- Pull rod of a spring balancer: it links an eye outside the barrel to the seat that compresses the springs.
- Datum: the end face of the eye, which has an M24 thread 37 mm deep.
- Spring seat: its front face lies 486 mm behind the datum. It is 42 mm thick there, with a Ø24.5 hole, and an M24 lock nut 28.7 mm high goes behind it.
- Two plain bushes of Ø40 bore and a wiper touch the rod between 2 and 310 mm from the datum over the 188 mm stroke.
- Load: always a pull, from 13 kN to 34 kN in each cycle.
- Weld dust settles on the part outside the barrel.
- 400 a year, for eight years of three-shift work.

Bushes and wiper want a hard, smooth, rustproof surface, so the Ø40 length is ground and hard-chromed. The body is 42CrMo4 bright bar, and only the ends are turned.

Both ends step down to M24. At the front the shoulder tightens against the eye. At the rear, 486 mm on, it carries the spring seat, and the thread starts 38 mm further back, so the seat sits mostly on a plain shank. The end reaches just past the lock nut, for 591 mm overall.

The weakest place is the Ø19.5 run-out groove behind the front thread: 34,000 N / 299 mm² = 114 MPa. That is low for this steel, which matters because the pull changes with every cycle.

A crack could still start in a square inner corner at either step: with only the tool's own R0.2 or so, the stress in the groove rises about 4 times, to 4 x 114 = 456 MPa. So the groove has corners of R1, and the step in front of the spring seat has R0.5, which the 0.5 mm chamfer of the seat's hole clears. The eye's designer is asked for the usual countersink to Ø24 at the mouth of the thread, which clears the R1 at the shoulder. Even R1 raises the stress in the groove about 2.5 times: 2.5 x 114 = 285 MPa at the peak, with a swing of 2.5 x 10,500 N / 299 mm² = 88 MPa either way. This steel bears that.

The part in FreeCAD (millimetres):

```python
"""Balancer rod, drawn along Z from the middle of the eye. The datum, the eye's end face, lies at Z = 106 (EYE_REACH); the spring seat lies toward +Z."""

import FreeCAD as App
import Part
from FreeCAD import Vector

SHOULDER_X = -312
Z = Vector(0, 0, 1)
EDGE = 0.5
SLIP = 0.04
RELIEF = 4.5  # length of the run-out groove of a turned thread
BUSH_BORE = 40
TRUNNION_X = 326
CRANK = 205
ROD_HOME = TRUNNION_X - SHOULDER_X - CRANK
CAP_FRONT = -325
SPRING_SEAT_HOME = 201
SPRING_STEPS = 16 + 14 + 12  # heights of the steps that centre the outer, middle and inner spring
SPRING_FACE = ROD_HOME + SPRING_SEAT_HOME  # from the middle of the eye
ROD_THREAD = 24
EYE_REACH = ROD_HOME + CAP_FRONT - 2  # off the robot the eye lands on the cap and holds the preload
SEAT_START = SPRING_FACE - SPRING_STEPS
ROD_START = EYE_REACH - 32
ROD_END = SPRING_FACE + 31

ROD_RELIEF = (19.5, EYE_REACH - RELIEF, EYE_REACH, 1)  # diameter, from, to, corner radius
ROD_BLEND = 0.5  # radius at the step in front of the spring seat; the chamfer of the seat's hole clears it

thread_r = ROD_THREAD / 2
body_r = (BUSH_BORE - SLIP) / 2
root, relief_start, relief_end, relief_r = ROD_RELIEF
root_r = root / 2

# (radius, z) along one side of the rod, with a chamfer on each edge that stands out
points = [
    (0, ROD_START),
    (thread_r - EDGE, ROD_START),
    (thread_r, ROD_START + EDGE),
    (thread_r, relief_start),
    (root_r, relief_start),
    (root_r, relief_end),
    (body_r - EDGE, EYE_REACH),
    (body_r, EYE_REACH + EDGE),
    (body_r, SEAT_START - EDGE),
    (body_r - EDGE, SEAT_START),
    (thread_r, SEAT_START),
    (thread_r, ROD_END - EDGE),
    (thread_r - EDGE, ROD_END),
    (0, ROD_END),
    (0, ROD_START),
]
profile = Part.Face(Part.makePolygon([Vector(r, 0, z) for r, z in points]))
rod = profile.revolve(Vector(0, 0, 0), Z, 360)


def circles(shape, radius, stations):
    """The round edges of that radius at the given heights."""
    return [
        e for e in shape.Edges
        if isinstance(e.Curve, Part.Circle)
        and abs(e.Curve.Radius - radius) < 1e-4
        and any(abs(e.Curve.Center.z - z) < 1e-4 for z in stations)
    ]


rod = rod.makeFillet(relief_r, circles(rod, root_r, (relief_start, relief_end)))
rod = rod.makeFillet(ROD_BLEND, circles(rod, thread_r, (SEAT_START,)))

result = rod
Part.show(result)
```
